Under a survey drone, a flat payload plate hangs from two round carbon rails of 12 mm with 1 mm walls. Four clamps make the connection, 480 a year. Seen along the rail, with its axis as datum, the plate's top face lies 9 mm below, and two M3 screws come up through it 8.5 mm to either side. Crews shift the plate fore and aft to balance a load, then fix it again with one hex key from the outer side. With a 10 kg load and a 0.7 kg camera gimbal on the plate, a 2 g landing loads each clamp with 53 N down and 26 N along the rail.

The clamp must grip by friction anywhere along the rail, so it is a split ring with a foot: 5 mm 6061-T6, laser-cut with its slit, bored to 12.1 mm, then tapped on edge in a jig.

The slit opens upward, away from the plate, between two ears 16 mm wide over all. One M3 screw across them, 10.5 mm above the rail's axis, narrows the 1.5 mm gap until the ring grips. The foot stays whole, so tightening doesn't pull the plate's screws apart.

The foot is 24 mm wide. Its two threads are 7 mm deep and run up beside the bore; at 8.5 mm from the axis about 1 mm of metal remains between them. Under the rail there are 3 mm, enough for 53 N.

CAD program (CadQuery, mm):

```python
"""Rail clamp."""

import cadquery as cq

PITCH = {2: 0.4, 2.5: 0.45, 3: 0.5, 4: 0.7, 5: 0.8, 6: 1.0}
THICK = 5
RAIL_D = 12
CLAMP_W = 24
CLAMP_SCREW_X = 8.5
PINCH_Z = 10.5
CLAMP_FOOT = 9
SIDES = (1, -1)


def tapped(d, depth, place):
    """A blind tapped hole that runs along +y from a place, drilled two pitches deeper."""
    core, drilled = (d - PITCH[d]) / 2, depth + 2 * PITCH[d]
    return (
        cq.Workplane("XY", origin=place)
        .polyline([(0, 0), (d / 2, 0), (d / 2, depth), (core, depth), (core, drilled), (0, drilled + 0.6 * core)])
        .close()
        .revolve(360, (0, 0), (0, 1))
    )


RAIL_SLIT = 1.5
RAIL_BORE = RAIL_D + 0.1
PINCH = (0, PINCH_Z, THICK / 2)
CLAMP_TAPS = [(s * CLAMP_SCREW_X, -CLAMP_FOOT, THICK / 2) for s in SIDES]
RACK_TAP_DEPTH, CLAMP_EAR_W = 7, 16


def rail_clamp_body():
    w, ear = CLAMP_W / 2, CLAMP_EAR_W / 2
    return (
        cq.Workplane("XY")
        .polyline([(w, -CLAMP_FOOT), (w, 2), (ear, 5), (ear, PINCH_Z + 4), (-ear, PINCH_Z + 4), (-ear, 5), (-w, 2), (-w, -CLAMP_FOOT)])
        .close()
        .extrude(THICK)
        .edges("|Z")
        .edges(cq.selectors.BoxSelector((-w - 1, 1, 0), (w + 1, 6, THICK)))
        .fillet(2)
        .edges("|Z")
        .edges(">Y")
        .fillet(1.5)
    )


slit = cq.Workplane("XY").rect(RAIL_SLIT, 2 * PINCH_Z).extrude(THICK).translate((0, PINCH_Z, 0))
bore = cq.Workplane("XY").circle(RAIL_BORE / 2).extrude(THICK)

result = (
    rail_clamp_body()
    .cut(slit)
    .cut(bore)
    .cut(cq.Workplane("YZ", origin=PINCH).circle(3 / 2).extrude(-CLAMP_W))
    .cut(cq.Workplane("YZ", origin=PINCH).circle(3.2 / 2).extrude(CLAMP_W))
)
for place in CLAMP_TAPS:
    result = result.cut(tapped(3, RACK_TAP_DEPTH, place))
```
